- Links the two belt stages that roll a robot's tool: it carries a large driven pulley and a small driving one.
- Datum: its axis, upright, with the lower bearing's underside at z 0.
- From below: a 608 bearing (8 mm bore) from 0 to 7, a loose spacer to 21, a second 608 to 28. Both inner rings turn with the shaft.
- Small pulley: 8 mm bore, from z 28; belt middle at 40, M4 set screw at 53.
- Large pulley: 8 mm bore; belt middle at 65, set screw at 75, hub's end at 78.5.
- Floor of the well: z −8.
- Shaft loads: 350 N at z 40, and 120 N roughly opposite at z 65; torque 2.2 N m, reversing.
- The pulleys must come off for service. 60 a year.

The bores fix the diameter at 8 mm, so strength has to come from the material. Taking both belt loads as if they added up, the bending just above the upper bearing is 350 × 12 + 120 × 37 = 8.6 N m. Over 50 mm³ that is 172 MPa, which C45 bears.

The shaft is turned with a centre in its upper end for the tailstock, as it is ten times as long as thick, and then ground to two sizes. Under the bearings it is 8.008 mm, for a press fit. Above z 28 it is 7.99 mm, so that the upper bearing passes freely until it nears its seat and the pulleys slide off.

A head, 11 mm across and 3 mm high, stops the lower bearing and stays 5 mm above the well's floor. One flat, from z 48 to the top at 78, takes both set screws, so their burrs don't mark the round seat.

The model, in CadQuery:

```python
"""Idler shaft, upright. Every z here is 15 more than in the brief: the lower bearing's underside lies at 15."""

import math
import cadquery as cq

BEARING_FIT = 0.008  # what the shaft has over the bearings' bore, within m5
LEAD_IN = 0.5
IDLER_Z = (11, 43)
IDLER_BEARING_Z = (15, 36)
IDLER_SHAFT_TOP = 93
IDLER_FLAT = 3.5
IDLER_FLAT_Z = 63
CENTRE_DEPTH = 2.5
IDLER_SLIP = 0.01
BEARING = {"608": (8, 22, 7, 12.5), "6000": (10, 26, 8, 15.1), "6001": (12, 28, 8, 17.1)}  # bore, outside, width, inner ring


def make_idler_shaft(grinding_stock=0):
    bore = BEARING["608"][0]
    r, slip = (bore + BEARING_FIT) / 2, (bore - IDLER_SLIP) / 2
    z0, top = IDLER_BEARING_Z[0], IDLER_SHAFT_TOP
    ground = [(r, z0), (r, IDLER_Z[1]), (slip, IDLER_Z[1]), (slip, top - LEAD_IN)]
    unground = [(r + grinding_stock, z0), (r + grinding_stock, top - LEAD_IN - grinding_stock)]
    profile = [
        (0, z0 - 3),
        (5.5, z0 - 3),
        (5.5, z0),
        *(unground if grinding_stock else ground),
        (r - LEAD_IN, top),
        (CENTRE_DEPTH * math.tan(math.radians(30)), top),
        (0, top - CENTRE_DEPTH),
    ]
    shaft = cq.Workplane("XZ").polyline(profile).close().revolve(360, (0, 0), (0, 1))
    flat = (
        cq.Workplane("XY")
        .box(2 * r - IDLER_FLAT, 2 * r, top - IDLER_FLAT_Z, centered=(False, True, False))
        .translate((IDLER_FLAT, 0, IDLER_FLAT_Z))
    )
    return shaft.cut(flat)


result = make_idler_shaft()
```
